On the steel cabinet behind a therapy chair, this shelf covers the right end of the top, beside a hood, and carries a control box of 0.5 kg, besides whatever staff put down or lean on. Taking as datum the point of the 2 mm cabinet top that is 82 mm from its right edge and 139.5 mm from front and rear, the hood stands 85 mm to the left; four 4.2 × 16 mm tapping screws come up through the sheet at ±50 mm across and ±100 mm along; the box, with ears 2 mm thick, takes the same screws 5 mm to the right, 115.5 mm behind and 68.5 mm ahead; and six leads of up to 5 mm go down through the sheet 118 mm ahead. It is wiped with disinfectant, and 60 are needed a year.

Screws come from both faces, so thickness decides first. Each enters 14 mm. Faced plywood of 18 mm takes pilot holes 14.5 mm deep and keeps 3.5 mm unbroken, so no screw tip shows.

The board measures 168 × 283 mm. That leaves 1 mm beside the hood and lets it overhang the cabinet by 2 mm on the three free sides, which hides the sheet's edge. The top edge is rounded to 2 mm and the corners to 6 mm, for forearms and cloths.

A 24 mm hole passes the six leads, five round a sixth: a bundle of three diameters, 15 mm, with room for a rubber bush. The router cuts outline, pilots and hole from the sheet without special tools. Sealing then keeps disinfectant out of the cut edges, where plywood would swell.

The model, in FreeCAD:

```python
"""Right shelf. The board's origin is the datum on the cabinet top; x runs to the left, y to the rear, z up.

LIFT_BOX_AT, SHELF_X and the cabinet's front and rear are measured from the middle of the chair's platform.
"""

import FreeCAD as App
import Part
from FreeCAD import Vector

CABINET_FRONT = 237
CABINET_REAR = 516
LEAD_HOLE_Y, LEAD_HOLE = -118, 24  # the lift box's leads
SHELF_T = 18
SHELF_W = 168
SHELF_L = 283
SHELF_X = 195
SHELF_EDGE_R = 2
SHELF_SCREWS = [(x, y) for x in (-50, 50) for y in (-100, 100)]
LIFT_BOX_AT, LIFT_BOX_HOLES = (-200, 400), [(0, -92), (0, 92)]
CABINET_Y = (CABINET_FRONT + CABINET_REAR) / 2
Z = Vector(0, 0, 1)


def level(points, z):
    return [(x, y, z) for x, y in points]


def holes(points, d, depth, way=Z):
    """Holes in a face that looks along way."""
    return [Part.makeCylinder(d / 2, depth, Vector(*p), -way) for p in points]


WOOD_PILOT, WOOD_PILOT_DEPTH = 2.8, 14.5
LIFT_BOX_SCREWS = [(LIFT_BOX_AT[0] + x, LIFT_BOX_AT[1] + y) for x, y in LIFT_BOX_HOLES]
side = -1
top_holes = LIFT_BOX_SCREWS

board = Part.makeBox(SHELF_W, SHELF_L, SHELF_T, Vector(-SHELF_W / 2, -SHELF_L / 2, 0))
board = board.makeFillet(6, [e for e in board.Edges if abs(e.CenterOfMass.z - SHELF_T / 2) < 0.01])
board = board.makeFillet(SHELF_EDGE_R, [e for e in board.Edges if e.CenterOfMass.z > SHELF_T - 0.01])

cutters = holes(level(SHELF_SCREWS, 0), WOOD_PILOT, WOOD_PILOT_DEPTH, -Z)
cutters += holes([(x - side * SHELF_X, y - CABINET_Y, SHELF_T) for x, y in top_holes], WOOD_PILOT, WOOD_PILOT_DEPTH)
if side < 0:
    cutters += holes([(0, LEAD_HOLE_Y, SHELF_T)], LEAD_HOLE, SHELF_T)

result = board.cut(cutters)
Part.show(result)
```
